- Holds a drone's folding front arm in its shell, is its pivot, and guides the detent. Two per aircraft, left and right alike: 200,000 a year.
- Datum: pivot axis, z = 0 at the top of the arm's eye. The eye is 5.8 high, bore 5.8.
- The left arm swings between -67° and +43° from +x, the right one in mirror image. Five leads, up to 0.7 thick, come along a channel in its lowest 2.8 mm and must leave upward.
- Shell under the eye: half-round hole, 5.7 across, right through the 2.2 thick floor, on the -x side.
- Two posts at (-5.5, ±5.5), tops at z = 0.13, cored for 1.4 screws.
- Detent on the -x side: a pawl with a nose 2.6 wide and a collar 4.3 wide, 5.75 high, moving 0.6 radially; behind it a spring, 4.2 across and 6.4 long, pushing with up to 25 N. A ledge in the shell carries both.
- The roof drops to about 1.3 above the eye at 3.9 outboard (+x side).
- Hard landing: 12.5 N upward, 79 mm from the axis.

Pivot, clamp plate and detent housing all refer to the same axis, so I make them one moulding. Glass-filled nylon suits it: the pin and plate are small and must be stiff.

The pin is 5.5 across at its foot and goes 1.9 into the shell below the eye, so it is held at both ends when a landing tips the arm. Its 3.4 bore takes the leads. Below z = -3.1 the pin is only a half round, open toward +x, which lets the leads in over the whole swing.

The plate is 1.6 thick and rests on the posts, not on the eye, which leaves the arm 0.13 of play to turn. Its flange is bevelled at 45° on the +x side to pass under the roof.

The tail reaches 14.9 back. Its pocket, 4.5 wide, holds spring and pawl; a 2.7 slot lets only the pawl's nose through, so the collar can't follow. The pocket is open below, so the mould needs no slide for it. The plate's hold in a landing is to be drop-tested.

CAD program (build123d, mm):

```python
"""Front retainer."""

import math
from functools import cache
from build123d import *

THIN = 1.0                          # from the eye's underside up to the end of the pin's bore
DRAFT = 1
FINE_DRAFT = 0.6                    # ribs, bosses and slides
CLEAR_D = 1.6
BOSS_D = 3.3
ARM_EAVE = 5.8
EYE_H = ARM_EAVE
PIN_D, PIN_BORE, PIN_L = 5.5, 3.4, 3.1                 # PIN_L down it is a tube; below that a half round, which leaves the leads a window
RETAINER_T = 1.6
FRONT_PLAY = 0.13
FRONT_FOOT = 1.9
FRONT_FLANGE_D = 7.8
FRONT_EARS = (7.8, 135)             # radius and angle of its two screws
PAWL_W = 2.6
HOUSING, POCKET = (4.9, 14.9, 6.6), (6.1, 13.8, 4.5)   # round the pawl: from, to, width
SPRING_GUIDE = (8.4, 13, 0.65)      # the rib over the pawl's spring: its start, the end of the shell's ledge under the spring (this rib runs into the back wall), its reach below z = 0
UP = (Align.CENTER, Align.CENTER, Align.MIN)


def tan(degrees):
    return math.tan(math.radians(degrees))


def polar(radius, degrees, about=(0, 0)):
    return (about[0] + radius * math.cos(math.radians(degrees)), about[1] + radius * math.sin(math.radians(degrees)))


def rect(x0, x1, y0, y1, r=0):
    return [(x0, y0, r), (x1, y0, r), (x1, y1, r), (x0, y1, r)]


def outline(points, z=0, inset=0):
    """A closed wire at height z through corners (x, y, radius), listed anticlockwise, drawn in by inset."""
    corners, arcs = [Vector(p[0], p[1], z) for p in points], []
    for k, corner in enumerate(corners):
        a, b = (corner - corners[k - 1]).normalized(), (corners[(k + 1) % len(corners)] - corner).normalized()
        inward = Vector(-a.Y - b.Y, a.X + b.X) / (1 + a.dot(b))
        corner, turn = corner + inward * inset, math.atan2(a.cross(b).Z, a.dot(b))
        if len(points[k]) > 2 and points[k][2]:
            way = math.copysign(1, turn)
            r = max(points[k][2] - way * inset, 0.3)
            run = r * math.tan(abs(turn) / 2)
            arcs.append((corner - a * run, corner + (inward - inward.normalized()) * (way * r), corner + b * run))
        else:
            arcs.append((corner,))
    edges = []
    for arc, following in zip(arcs, arcs[1:] + arcs[:1]):
        edges += [Edge.make_three_point_arc(*arc)] if len(arc) == 3 else []
        edges.append(Edge.make_line(arc[-1], following[0]))
    return Wire(edges)


def stepped(points, levels):
    """A body through one outline at several levels (z, inset)."""
    return Solid.make_loft([outline(points, z, inset) for z, inset in levels], ruled=True)


def drafted(points, z0, z1, angle=DRAFT, inset=0):
    """An outline drawn from z0 to z1, narrowing by its draft."""
    if not angle:
        return Solid.extrude(Face(outline(points, z0, inset)), (0, 0, z1 - z0))
    return stepped(points, [(z0, inset), (z1, inset + abs(z1 - z0) * tan(angle))])


def post(at, d, z0, z1, angle=FINE_DRAFT):
    """A boss, pin or cored hole, of diameter d at z1, that widens toward z0."""
    h = abs(z1 - z0)
    base = Plane((*at, z0), x_dir=(1, 0, 0), z_dir=(0, 0, z1 - z0))
    return Solid.make_cone(d / 2 + h * tan(angle), d / 2, h, base) if angle else Solid.make_cylinder(d / 2, h, base)


def hinge_pin(top, foot, window):
    """It passes the eye and ends in the shell under it; the leads enter its window from the arm and leave by its bore."""
    end = -EYE_H - foot
    with BuildPart() as pin:
        add(post((0, 0), PIN_D, top, end))
        chamfer(pin.edges().sort_by(Axis.Z)[0], 0.3)
        add(Rot(0, 0, window) * drafted(rect(0, 6, -6, 6), -PIN_L, end - 1, -FINE_DRAFT), mode=Mode.SUBTRACT)
    return pin.part


def pin_bore(top):
    return [post((0, 0), PIN_BORE, top + RETAINER_T + 0.1, THIN - EYE_H), post((0, 0), PIN_BORE, top + RETAINER_T + 0.1, top + RETAINER_T - 0.6, 40)]


@cache
def make_front_retainer():
    """The pin, under a plate whose tail houses the pawl and its spring."""
    ears, (start, end, w), floor = [polar(FRONT_EARS[0], way * FRONT_EARS[1]) for way in (1, -1)], HOUSING, 0.05 - EYE_H
    with BuildPart() as part:
        with BuildSketch(Plane.XY.offset(FRONT_PLAY)):
            Circle(FRONT_FLANGE_D / 2)
            Polygon((0, 0), ears[0], (2.5 - end, w / 2), (2.5 - end, -w / 2), ears[1], align=None)
            add(Face(outline(rect(-end, -1, -w / 2, w / 2, 1.4))))
            for ear in ears:
                SlotCenterPoint(Vector(ear) / 2, ear, BOSS_D + 0.4)
            with Locations(*ears):
                Circle(CLEAR_D / 2, mode=Mode.SUBTRACT)
        extrude(amount=RETAINER_T, dir=(0, 0, 1))
        # The flange is bevelled, to pass under the roof
        with BuildPart(mode=Mode.SUBTRACT):
            with Locations((0, 0, FRONT_PLAY + 0.6)):
                Box(FRONT_FLANGE_D, FRONT_FLANGE_D + 1, RETAINER_T, align=(Align.MIN, Align.CENTER, Align.MIN))
                Cone(FRONT_FLANGE_D / 2 + 0.05, FRONT_FLANGE_D / 2 - RETAINER_T, RETAINER_T, align=UP, mode=Mode.SUBTRACT)
        add(hinge_pin(FRONT_PLAY, FRONT_FOOT, 0))
        add(drafted([(-end, -w / 2, 1.4), (-start, -w / 2), (-start, w / 2), (-end, w / 2, 1.4)], FRONT_PLAY, floor, FINE_DRAFT))
        add([drafted(plan, FRONT_PLAY, floor - 0.1, -FINE_DRAFT) for plan in (rect(-POCKET[1], -POCKET[0], -POCKET[2] / 2, POCKET[2] / 2),
             rect(-POCKET[0] - 1, 0.5 - start, -PAWL_W / 2 - 0.05, PAWL_W / 2 + 0.05))], mode=Mode.SUBTRACT)
        add(drafted(rect(-POCKET[1] - 0.5, -SPRING_GUIDE[0], -0.6, 0.6), FRONT_PLAY + 0.1, -SPRING_GUIDE[2], FINE_DRAFT))
        add(pin_bore(FRONT_PLAY), mode=Mode.SUBTRACT)
    return part.part


result = make_front_retainer()
```
